Several fittings at the tail of a carrier are used through openings in its plastic shell, yet must stay on the vehicle when the shell comes off. This part carries them.

- Datum: outer face of the panel, on the centreline, at the top of the vehicle's floor plate.
- All fittings sit 68 mm up. Seen in plan, x to the vehicle's left: isolator M22 at −41, charge socket M20 at 20, buzzer M22 at 64, obstacle sensors M30 at ±150 with nuts 36 mm across flats.
- The floor plate is 190 mm wide and has M5 threads at ±85, 28 mm ahead of the datum.
- A relay stands 49 mm ahead of the datum; a welded bar begins 6 mm behind it.
- Plugging in the charger pushes with about 100 N.
- Dry indoor use; 200 a year.

An L of 3 mm S235 does it: one upright face for the fittings and one foot for the screws, laser cut with a single bend, then zinc plated.

The face is 360 mm wide. The sensors' nuts reach about 171 mm from the middle, so they bear fully on it. The foot runs 42 mm forward, which clears the relay by 7 mm.

The charger's push bends the face about its foot, and also lifts the foot's heel, as the screws hold it only 28 mm further ahead. Counting only the 190 mm that the floor supports, 100 N at 66 mm bends the face by about 0.11 mm, and the foot's own bending adds about 0.15 mm at the socket: 0.26 mm in all. In 1.5 mm sheet it would be eight times as much, about 2 mm, and the socket would visibly give. The holes are 0.3 mm over thread size, so each fitting is clamped by its own nut. The two foot holes are 5.5 mm.

CAD program (FreeCAD, mm):

```python
"""Rear panel."""

import math

import FreeCAD as App
import Part
from FreeCAD import Vector

SIDES = (1, -1)
CLEAR = {3: 3.4, 4: 4.5, 5: 5.5, 6: 6.6, 8: 9}  # ISO 273 medium
STRIP_CORNER = 4  # free corners of bent strips
M30 = 30
BASE_Z, BASE_T = 27, 5
FLOOR_Z = BASE_Z + BASE_T
PACK_PLUG_X = -41
PANEL_T = 3
PANEL_W = 360
PANEL_H = 112
PANEL_FITTING_Z = 100
PANEL_SCREWS = 170
PANEL_FOOT = 28
PANEL_LINE = [(-PANEL_FOOT - 14, PANEL_T / 2), (-PANEL_T / 2, PANEL_T / 2), (-PANEL_T / 2, PANEL_H)]
ISOLATOR_X, CHARGER_X, BUZZER_X = PACK_PLUG_X, 20, 64
TAIL_SENSOR_X = (150, -150)  # the obstacle sensors look astern through the shell
PANEL_FITTINGS = [(ISOLATOR_X, 22, 18), (CHARGER_X, 20, 32), (BUZZER_X, 22, 20), *((x, M30, 40) for x in TAIL_SENSOR_X)]  # x, thread, hole in the shell


def pair(across, x=0, y=0):
    return [(x + s * across / 2, y) for s in SIDES]


def bent(line, thickness):
    """The section of a sheet with one square bend along its middle line (y, z); the inside radius is one thickness."""
    start, corner, end = [Vector(0, y, z) for y, z in line]
    u = (start - corner).normalize()
    v = (end - corner).normalize()
    centre = corner + (u + v) * (1.5 * thickness)

    def arc(radius):
        return Part.Arc(centre - v * radius, centre - (u + v) * (radius / math.sqrt(2)), centre - u * radius)

    outer, inner = arc(2 * thickness), arc(thickness)
    start_out, start_in = start - v * (thickness / 2), start + v * (thickness / 2)
    end_out, end_in = end - u * (thickness / 2), end + u * (thickness / 2)
    curves = [
        Part.LineSegment(start_out, outer.StartPoint),
        outer,
        Part.LineSegment(outer.EndPoint, end_out),
        Part.LineSegment(end_out, end_in),
        Part.LineSegment(end_in, inner.EndPoint),
        inner,
        Part.LineSegment(inner.StartPoint, start_in),
        Part.LineSegment(start_in, start_out),
    ]
    return Part.Face(Part.Wire([c.toShape() for c in curves]))


def drilled_strip(line, thickness, width, *holes):
    """A strip bent along line, with its free corners rounded and upright holes through its foot given as (diameter, places)."""
    section = bent(line, thickness).translated(Vector(-width / 2, 0, 0))
    strip = section.extrude(Vector(width, 0, 0))
    ends = [Vector(s * width / 2, *line[k]) for k in (0, -1) for s in SIDES]
    corners = [e for e in strip.Edges if any((e.CenterOfMass - end).Length < 0.01 for end in ends)]
    strip = strip.makeFillet(STRIP_CORNER, corners)
    for d, places in holes:
        for x, y in places:
            strip = strip.cut(Part.makeCylinder(d / 2, thickness + 2, Vector(x, y, -1)))
    return strip


panel = drilled_strip(PANEL_LINE, PANEL_T, PANEL_W, (CLEAR[5], pair(PANEL_SCREWS, y=-PANEL_FOOT)))
for x, thread, _ in PANEL_FITTINGS:
    base = Vector(x, -PANEL_T - 1, PANEL_FITTING_Z - FLOOR_Z)
    panel = panel.cut(Part.makeCylinder((thread + 0.3) / 2, PANEL_T + 2, base, Vector(0, 1, 0)))

result = panel
Part.show(result)
```
